- Purpose: ties a washer's skid to a trailer or truck bed.
- It joins a horizontal runner, a steel tube of 63.5 mm outside diameter and 2.5 mm wall that lies on the bed. Datum: the tube's axis, 31.75 mm above the bed.
- The tube is straight for 90 mm to each side of the foot's middle.
- One M12 bolt goes down into the bed, beside the tube. A socket must fit over its head.
- Over one of the four feet hangs the fuel tank tray. Its underside is 66 mm above the bed, and it covers all that lies more than 37.5 mm from the tube's axis, the bolt too.
- Load: 470 N, upward or in any horizontal direction, at the bolt.
- Road dirt, rain and salt.
- Four per machine, 4,000 a year.

The bolt pulls beside the tube, so the foot is a bracket: a floor on the bed and two upright webs that carry the load up to the tube. It is one piece of 3 mm mild steel, laser cut, bent twice, welded on and powder coated.

The webs are cut to a 63.6 mm circle and reach 66 mm high, so they fit round the tube's side and give a long weld. Away from the tube they slope down to 20 mm, which opens room for the spanner. The slope also keeps them 7 mm below the tank tray.

Under that tray the foot misses the need for a socket. The bolt's head, on its washer, ends 13 mm above the bed, which leaves 66 - 13 = 53 mm; a 1/2 inch drive socket with its ratchet is over 60 mm high. That one bolt has to be tightened with a ring spanner.

The foot is 152 mm wide, inside the tube's straight part. Its 13 mm hole is centred 57 mm from the tube's axis, 25 mm from the tube's side.

Under 470 N upward the floor, taken as a beam hinged at the webs, would see 470 x 149 / 4 / 73.5 mm³ = 238 MPa, just over the yield of 235 MPa. The webs hold its ends, which lowers that; a pull test has to confirm it.

The part in CadQuery (millimetres):

```python
"""Foot. z = 0 is the bed; the tube's axis runs along X at y = 0, z = RUNNER_Z."""

import cadquery as cq

TUBE = 63.5
RUNNER_Z = TUBE / 2
COPE_D = TUBE + 0.1
PLATE = 3
FOOT_W = 152
FOOT_FROM = 21
FOOT_TO = 83
FOOT_HIGH = 66
FOOT_LOW = 20
FOOT_HOLE = 13


def trough(width, z, radius):
    """A block standing on z, its two bottom edges along Y rounded."""
    return (
        cq.Workplane("XY", origin=(0, 0, z))
        .box(width, FOOT_TO, FOOT_HIGH, centered=(True, False, False))
        .edges("|Y and <Z")
        .fillet(radius)
    )


# folded sheet; the inside radius is one thickness
channel = trough(FOOT_W, 0, 2 * PLATE).cut(trough(FOOT_W - 2 * PLATE, PLATE, PLATE))

side = (
    cq.Workplane("YZ")
    .polyline([(FOOT_FROM, 0), (FOOT_TO, 0), (FOOT_TO, FOOT_LOW), (FOOT_FROM + 8, FOOT_HIGH), (FOOT_FROM, FOOT_HIGH)])
    .close()
    .extrude(FOOT_W, both=True)
)
cope = cq.Workplane("YZ", origin=(0, 0, RUNNER_Z)).circle(COPE_D / 2).extrude(FOOT_W, both=True)
bolt_hole = (
    cq.Workplane("XY", origin=(0, (FOOT_FROM + FOOT_TO) / 2 + 5, 0))
    .circle(FOOT_HOLE / 2)
    .extrude(PLATE)
)  # M12 tie-down bolt

result = channel.intersect(side).cut(cope).cut(bolt_hole)
```
